The four wheels of a heavy castor turn on one fixed pin, which passes through two fork cheeks. Something must stop that pin from turning or walking out, yet come off easily for service.

With the pin's axis as datum:
- The pin is 99.7 mm in diameter where it leaves the cheek. A flat-bottomed slot across it has its floor 37.5 mm from the axis and is 16 mm wide, starting 0.5 mm inside the cheek's outer face.
- The cheek has two M10 threads, 90 mm apart, 60 mm from the axis.
- Side forces on the wheels push the pin along its axis with up to 6 kN, either way.
- Exposed to floor dust, −10 to 40 °C; 120 a year.

A flat bar screwed to the cheek, with one long edge in the pin's slot, locks both motions at once. Two screws free it.

It measures 130 × 44 × 15 mm. In the 16 mm slot, 15 mm of thickness limits the pin's walk to 1 mm. The edge lies 38 mm from the axis, 0.5 mm off the slot's floor, so the pin can rock by about 1° only. The bar reaches nearly 12 mm into the pin.

Pushed outward, it bends between its screws: 6 kN × 90 mm ÷ 4 = 135 N·m, about 82 MPa in the full section. S355 takes that easily.

The blank is laser cut with R5 corners, and the two 11 mm holes are drilled. Zinc plating protects it, since paint would be scraped off in the slot.

The part in OpenSCAD (millimetres):

```openscad
// Keeper.

$fn = 96;

CLEAR_10 = 11;
KEEPER_L = 130;
KEEPER_W = 44;
KEEPER_T = 15;
KEEPER_SPAN = 90;
KEEPER_EDGE = 38;
KEEPER_R = 5;
SIDES = [-1, 1];
KEEPER_HOLES = [for (s = SIDES) [s * KEEPER_SPAN / 2, KEEPER_EDGE + KEEPER_W / 2]];  // from the pin's axis
eps = 0.01;

module rectangle_rounded(l, w, r) {
    offset(r = r)
        square([l - 2 * r, w - 2 * r], center = true);
}

module keeper() {
    difference() {
        linear_extrude(KEEPER_T)
            translate([0, KEEPER_EDGE + KEEPER_W / 2])
                rectangle_rounded(KEEPER_L, KEEPER_W, KEEPER_R);
        for (p = KEEPER_HOLES)
            translate([p[0], p[1], -eps])
                cylinder(d = CLEAR_10, h = KEEPER_T + 2 * eps);
    }
}

keeper();
```
